This piece closes the rear corner of a drone's square payload bay and carries a leg. Datum: the bay's corner, where the middle planes of its walls meet, at the frame's underside, x outward, z up.

- Two printed walls, 4.8 mm thick and 121 mm high, meet at 90°. Between them is a slot 9 mm wide from z = 8.3 to 116.7, closed at x = 11 between the bolts, save for an unused cable way from z = 46 to 85. M4 bolts cross it at x = 0, z = 20 and 105, each clamping 1.5 kN.
- End caps, 9 × 23 mm, sit at x = −31 at both heights and at x = 25 at the upper one. Each has two M2.5 screws 7 mm above and below centre; the inner two also have a 5 mm plunger on the axis.
- The leg's sleeve fits a key 9 mm wide at z = 20, 23 mm high at x = 15 and tapering 5° above and below to x = 40, with an M3 end screw.

The foot stands at x = 182 and takes 58 N upward. No cables pass. Outdoor use; 100 a year.

The leg decides the section. 58 N at x = 182 gives 9.7 N m where the lower key leaves the corner at x = 15. A 9 × 23 mm key with round ends sees about 16 MPa there, which PA12 carries.

About the bolts the moment is 10.6 N m. A 4.4 mm web joins the two keys, so the bolts share it as a couple of about 125 N over their 85 mm. As no cable passes, the web stays whole.

PA12 would creep under 1.5 kN, so each key has a 6.3 mm cross hole for a bonded metal sleeve that takes the clamping.

Keys, web and corner filling come out of the powder printer as one piece, with no tooling. Up to z = 95 the filling is hollowed to a 2 mm plate facing the bay and a 2 mm floor, open toward the walls so the powder falls out. Holes of 3.5 mm in the keys' ends take threaded inserts for the caps, and one of 4 mm takes the leg's. The four 4 mm holes through the plate take no insert, and nothing is fastened in them.

CAD program (CadQuery, mm):

```python
"""Tail bracket."""

import math
import cadquery as cq

SIDES = (1, -1)
ROOT2 = math.sqrt(2)
INSERT_HOLE = 6.5
FRAME_H = 121
CHORD_T = 4.8
POST_X = 15
PAD_Z = (28, 95)
KEY_W, KEY_H, KEY_X, KEY_Z = 9, 23, (-31, 25), (20, 105)
KEY_SCREW = 7
KEY_BORE = 5.3
LEG_KEY_X = 40
KEY_TAPER = 5
KEY_SLEEVE = (4.3, 6, KEY_W)  # bore, outside, length
BRACKET_HOLE, BRACKET_HOLES = 4, [(s * 15, z) for z in (34, 91) for s in SIDES]
FLAT_X, FLAT_T = -22, 2
KEY_WEB_X, KEY_WEB_T = 9, 4.4  # takes the leg's moment to both bolts
PLAY = 0.2  # a side, round printed pieces
GLUE = 0.15  # a side, round what is bonded into a print


def across(x):
    """Sketches in y and z, extruded toward +x."""
    return cq.Workplane("YZ", origin=(x, 0, 0))


def key_height(x):
    """Of the leg's key, which tapers outside the corner."""
    return KEY_H - 2 * (x - POST_X) * math.tan(math.radians(KEY_TAPER))


apex = -CHORD_T / ROOT2 - PLAY
half = apex - FLAT_X
key_spots = [(0, z) for z in KEY_Z]

outline = (
    across(FLAT_X)
    .polyline([
        (-half, 0), (half, 0), (half, PAD_Z[1]),
        (KEY_W / 2, FRAME_H), (-KEY_W / 2, FRAME_H), (-half, PAD_Z[1]),
    ])
    .close()
    .extrude(-FLAT_X)
)
hollow = cq.Workplane("XY", origin=(FLAT_X + FLAT_T, 0, FLAT_T)).box(
    -FLAT_X - FLAT_T, 2 * half, PAD_Z[1] - FLAT_T, centered=(False, True, False)
)
bracket = (
    cq.Workplane("XY")
    .polyline([(apex, 0), (FLAT_X, half), (FLAT_X, -half)])
    .close()
    .extrude(FRAME_H)
    .intersect(outline)
    .cut(hollow)
    .cut(across(FLAT_X).pushPoints(key_spots).slot2D(KEY_H + 4, KEY_W + 4, 90).extrude(1))
)

web = cq.Workplane("XY", origin=(FLAT_X + 1, 0, KEY_Z[0])).box(
    KEY_WEB_X - FLAT_X - 1, KEY_WEB_T, KEY_Z[1] - KEY_Z[0], centered=(False, True, False)
)
bracket = bracket.union(web)
for end, z in zip((POST_X, KEY_X[1]), KEY_Z):
    key = across(KEY_X[0]).center(0, z).slot2D(KEY_H, KEY_W, 90).extrude(end - KEY_X[0])
    bracket = bracket.union(key)

leg_key = (
    cq.Workplane("YZ", origin=(POST_X, 0, KEY_Z[0]))
    .slot2D(key_height(POST_X), KEY_W, 90)
    .workplane(offset=LEG_KEY_X - POST_X)
    .slot2D(key_height(LEG_KEY_X), KEY_W, 90)
    .loft(ruled=True)
)
bracket = bracket.union(leg_key)

sleeve_holes = (
    cq.Workplane("XZ").pushPoints(key_spots).circle(KEY_SLEEVE[1] / 2 + GLUE).extrude(KEY_W, both=True)
)
key_bores = across(KEY_X[0]).pushPoints(key_spots).circle(KEY_BORE / 2).extrude(KEY_X[1] - KEY_X[0])
back_inserts = (
    across(KEY_X[0])
    .pushPoints([(0, z + s * KEY_SCREW) for z in KEY_Z for s in SIDES])
    .circle(3.5 / 2)
    .extrude(INSERT_HOLE)
)
front_inserts = (
    across(KEY_X[1])
    .pushPoints([(0, KEY_Z[1] + s * KEY_SCREW) for s in SIDES])
    .circle(3.5 / 2)
    .extrude(-INSERT_HOLE)
)
leg_hole = across(LEG_KEY_X).center(0, KEY_Z[0]).circle(4 / 2).extrude(KEY_X[1] - LEG_KEY_X)
bracket_holes = across(FLAT_X).pushPoints(BRACKET_HOLES).circle(BRACKET_HOLE / 2).extrude(FLAT_T)

result = (
    bracket
    .cut(sleeve_holes)
    .cut(key_bores)
    .cut(back_inserts)
    .cut(front_inserts)
    .cut(leg_hole)
    .cut(bracket_holes)
)
```
